A drag chain ends behind a moving housing and has to be held there from above. Design the bracket between the two.

Measure from the outer face of the housing's rear wall, which is 3 mm steel. The chain is 76 mm wide and lies from 13 to 89 mm behind it. Its end tab is 1.5 mm thick and 40 mm long in the chain's direction. Two M4 screws come up through it, halfway along its length, at 29 and 73 mm. Your underside rests on the tab. Above that level 85 mm of wall is free; just below it is a cable opening, so don't go lower.

With its cables the chain pulls with up to 100 N, downward or along its run, and it reverses all day. One per machine, 300 a year.

Everything has to sit above the chain's tab, so the bracket is an angle with its leg turned up: 40 mm high, welded to the wall, with nothing reaching down to the cable opening. The shelf sticks out 89 mm and covers the chain's full width. It is 40 mm wide, like the tab.

I choose 4 mm S235, laser-cut and folded once. The thickness comes from the threads: the two M4 are tapped straight into the shelf, and 4 mm gives them over five turns, so no nuts are needed in a place that is hard to reach.

It is also strong enough. 100 N downward at the chain's middle, 51 mm out, bends the shelf with 5.1 N m. Its section of 40 x 4 mm then sees 48 MPa, low enough for a load that reverses all day. A pull along the chain acts across the 40 mm width, where the shelf is ten times stronger. Past the fold, though, the same 5.1 N m twists the upright leg, with about 26 MPa of shear. That is about as hard on the steel as the 48 MPa, and low enough too.

CAD program (FreeCAD, mm):

```python
"""Chain shelf. Holds the X chain's moving end from above."""

import math
import FreeCAD as App
import Part
from FreeCAD import Vector

THICK = 3
STOUT = 4
CARRIAGE_REAR = 286
CHAIN_W = 76
CHAIN_TAB = 40
CHAIN_SCREWS = (-22, 22)
X_CHAIN_Y = 340


def bent_section(x, height, length, t):
    """L-shaped section of sheet of thickness t, across x; its inside radius is t."""
    radius = 2 * t
    outer_mid = radius - radius * math.sqrt(0.5)
    inner_mid = radius - t * math.sqrt(0.5)
    points = [
        Vector(x, 0, height),
        Vector(x, 0, radius),
        Vector(x, radius, 0),
        Vector(x, length, 0),
        Vector(x, length, t),
        Vector(x, radius, t),
        Vector(x, t, radius),
        Vector(x, t, height),
    ]
    edges = [
        Part.LineSegment(points[0], points[1]).toShape(),
        Part.Arc(points[1], Vector(x, outer_mid, outer_mid), points[2]).toShape(),
        Part.LineSegment(points[2], points[3]).toShape(),
        Part.LineSegment(points[3], points[4]).toShape(),
        Part.LineSegment(points[4], points[5]).toShape(),
        Part.Arc(points[5], Vector(x, inner_mid, inner_mid), points[6]).toShape(),
        Part.LineSegment(points[6], points[7]).toShape(),
        Part.LineSegment(points[7], points[0]).toShape(),
    ]
    return Part.Face(Part.Wire(edges))


reach = X_CHAIN_Y - CARRIAGE_REAR - THICK
shelf = bent_section(-CHAIN_TAB / 2, 40, reach + CHAIN_W / 2, STOUT).extrude(Vector(CHAIN_TAB, 0, 0))
for v in CHAIN_SCREWS:
    shelf = shelf.cut(Part.makeCylinder(4 / 2, STOUT + 2, Vector(0, reach + v, -1)))

result = shelf
Part.show(result)
```
